- Ties two cast-iron track sections together across their joint, on the outer side and near the top. Dowels in the ends already align them.
- Datum: the joint line, and a level line 261 mm above the floor.
- Each joint side has eight M10 threads, 19 mm deep, at 25 and 80 mm either side of the joint and 21 mm above and below the line.
- The milled pads reach about 115 mm from the joint. The track's top is 54 mm above the line, and another plate begins 84 mm below it.
- Pull along the plate: about 3 kN, reversing as the carriage passes.
- People scrape mortar off this side, so no screw head may stand out.
- 240 a year.

The pull is small, so the screw heads set the thickness. An M10 head is 10 mm high. Sunk flush in 15 mm plate it leaves 5 mm to clamp on, and an M10 × 20 screw then has 15 mm of thread in the iron.

At the weakest row the two counterbores leave 106 × 15 − 2 × (18 × 10 + 11 × 5) = 1,120 mm², so 3 kN gives under 3 MPa. Mild steel S235 is ample. Friction under the four screws on each side carries the pull, not their shanks, so plain 11 mm clearance holes do.

The outline is 230 × 106 mm, which stays on the pads and 1 mm below the track's top. It is laser-cut with 3 mm corners, then drilled and counterbored, and tumbled to take the edge off for hands. Paint keeps the wet out.

The part in CadQuery (millimetres):

```python
"""Upper splice plate."""

import cadquery as cq

CLEAR = {3: 3.4, 4: 4.5, 5: 5.5, 6: 6.6, 8: 9, 10: 11, 12: 13.5, 16: 17.5, 20: 22}
SINK = {3: 6, 4: 8, 5: 10, 6: 11, 8: 15, 10: 18, 12: 20}
SPLICE_T = 15
UPPER_SPLICE = (230, 106)
UPPER_SPLICE_HOLES = [(x, z) for x in (-80, -25, 25, 80) for z in (-21, 21)]

plate = (
    cq.Workplane("XY")
    .box(*UPPER_SPLICE, SPLICE_T, centered=(True, True, False))
    .edges("|Z")
    .fillet(3)
    .faces(">Z")
    .workplane(origin=(0, 0, SPLICE_T))
    .pushPoints(UPPER_SPLICE_HOLES)
    .cboreHole(CLEAR[10], SINK[10], 10)
)

result = plate
```
